Four long bolts pull a servo motor's two cast aluminium end frames together over its stator stack. Measured forward from the head's seat in the rear frame, each passes a 9 mm hole for 49 mm and an 8.5 mm hole for 296 mm, then enters an M8 thread with 26 mm of full depth; its head lies in a notch about 19 mm wide and 18 mm deep, open to the rear, and must stay below the rim. Together they must hold 120 N m about the motor's axis by friction (0.1, at a mean radius of 85 mm) at up to 95 °C, but the cast seats allow no more than 10 kN a bolt at tightening; 12,000 are needed a year.

Friction needs 120 / (0.1 × 0.085) = 14 kN in all, or 3.5 kN a bolt. I use the full 10 kN, which an M8 reaches at about 16 N m.

The shank is 360 mm long: 345 mm to the thread's mouth and 15 mm engaged, nearly two diameters in aluminium. Over that length 10 kN stretches it by about 0.33 mm, so a little settling in the stack costs little clamp force.

The head is 13 mm across and 8 high, well below the notch's rim. A 6 mm hexagon socket lets the key work from behind without needing room around the head.

Turning from 13 mm bar would cut away over 60% of the bar's section along the shank. Instead the head is upset on 8 mm rod of 42CrMo4, the socket drilled and broached, and the last 30 mm threaded. The bolt is then hardened and blackened.

The model, in build123d:

```python
"""Tie bolt."""

import math
from build123d import *

TIE_D = 8
TIE_L = 360
TIE_HEAD_D, TIE_HEAD_H, TIE_KEY, TIE_KEY_DEPTH = 13, 8, 6, 4.4  # as ISO 4762


def profile(*corners):
    """Half a section, through corners (r, z) or (r, z, fillet)."""
    with BuildSketch(Plane.XZ) as half:
        Polygon(*[c[:2] for c in corners], align=None)
        for r, z, radius in (c for c in corners if len(c) == 3):
            fillet(half.vertices().sort_by_distance((r, z, 0))[0], radius)
    return half.sketch


def bore(corners):
    """The section of the room inside a turned contour."""
    return profile((0, corners[0][1]), *corners, (0, corners[-1][1]))


def holes(places, d, depth, drill=None, deep=None):
    """Holes that sink from each place against its z. A tapped one is d across to its depth, then as drilled, with the drill's point."""
    steps = [(drill / 2, -depth), (drill / 2, -deep), (0, -deep - drill / 2 * math.tan(math.radians(20)))] if drill else [(0, -depth)]
    with BuildPart() as hole:
        revolve(profile((0, 1), (d / 2, 1), (d / 2, -depth), *steps), Axis.Z)
    return [place * hole.part for place in places]


r, head = TIE_D / 2, TIE_HEAD_D / 2
with BuildPart() as bolt:
    revolve(bore([(r - 0.6, -TIE_L), (r, 0.6 - TIE_L), (r, 0), (head, 0), (head, TIE_HEAD_H)]), Axis.Z)
    add(holes([Pos(0, 0, TIE_HEAD_H)], TIE_KEY - 0.1, TIE_KEY_DEPTH, TIE_KEY - 0.1, TIE_KEY_DEPTH + 0.4), mode=Mode.SUBTRACT)
    with BuildSketch(Plane.XY.offset(TIE_HEAD_H)):
        RegularPolygon(TIE_KEY / 2, 6, major_radius=False)
    extrude(amount=-TIE_KEY_DEPTH, mode=Mode.SUBTRACT)

result = bolt.part
```
